Four upright screws raise the bed of our laser cutter. The top bearing housing of each bolts to a welded frame beam, and the beam's face is never exactly where it should be. We need a packing piece, chosen at assembly, so that each screw stands upright.

The gap between housing and beam is 2 mm nominally and may be anything from 0.5 to 4 mm. The housing's flange is 88 mm long, 20 mm high and 10 mm thick. It has two horizontal slots, 13 x 6.6, centred 32 mm either side of its middle, so that it can shift along the beam. M6x25 screws on 1.6 mm washers pass through them into fixed nuts in the beam, also 32 mm either side; their thread starts 5 mm below the beam's face. The packing stays put while the housing is shifted.

It sits inside the cabinet, among dust and fumes. Quantity: 1,200 a year.

Only the thickness has to vary, so this is a flat plate, laser-cut to one outline from sheets of several thicknesses between 0.5 and 4 mm. The 2 mm plate is the nominal one.

Galvanised steel needs no paint. A coating would add an uncertain thickness and could creep under the screws. Tumbling takes off the burrs, which would otherwise hold the faces apart.

The outline matches the flange, 88 x 20 mm, so the joint is backed over its whole face when the housing is centred. At the end of its slots the flange overhangs the plate by (13 − 6) / 2 = 3.5 mm, but it is still backed beyond both screws, so the housing can't tilt. The corners have a 2 mm radius.

The holes are round, 7 mm, and 64 mm apart. The sideways adjustment is in the housing's slots, so the shim can stay located on the screws. Half a millimetre of clearance all round lets it slip on easily.

At 4 mm, the screw still has 25 − 1.6 − 10 − 4 − 5 = 4.4 mm of thread in the nut. A thicker pack would need a longer screw.

The part in CadQuery (millimetres):

```python
"""Housing shim."""

import cadquery as cq

SIDES = (-1, 1)
UPPER_HOUSING_H = 20
HOUSING_HOLE = 7  # coarse clearance for M6, so that the shim slips on easily
UPPER_HOUSING_L = 88
UPPER_SCREW = 32
HOUSING_SHIM = 2  # chosen from 0.5 to 4 at assembly, so that each screw stands upright in its nut


def make_housing_shim():
    return (
        cq.Workplane("YZ")
        .rect(UPPER_HOUSING_L, UPPER_HOUSING_H)
        .extrude(-HOUSING_SHIM)
        .edges("|X")
        .fillet(2)
        .cut(
            cq.Workplane("YZ")
            .pushPoints([(side * UPPER_SCREW, 0) for side in SIDES])
            .circle(HOUSING_HOLE / 2)
            .extrude(-HOUSING_SHIM)
        )
    )


result = make_housing_shim()
```
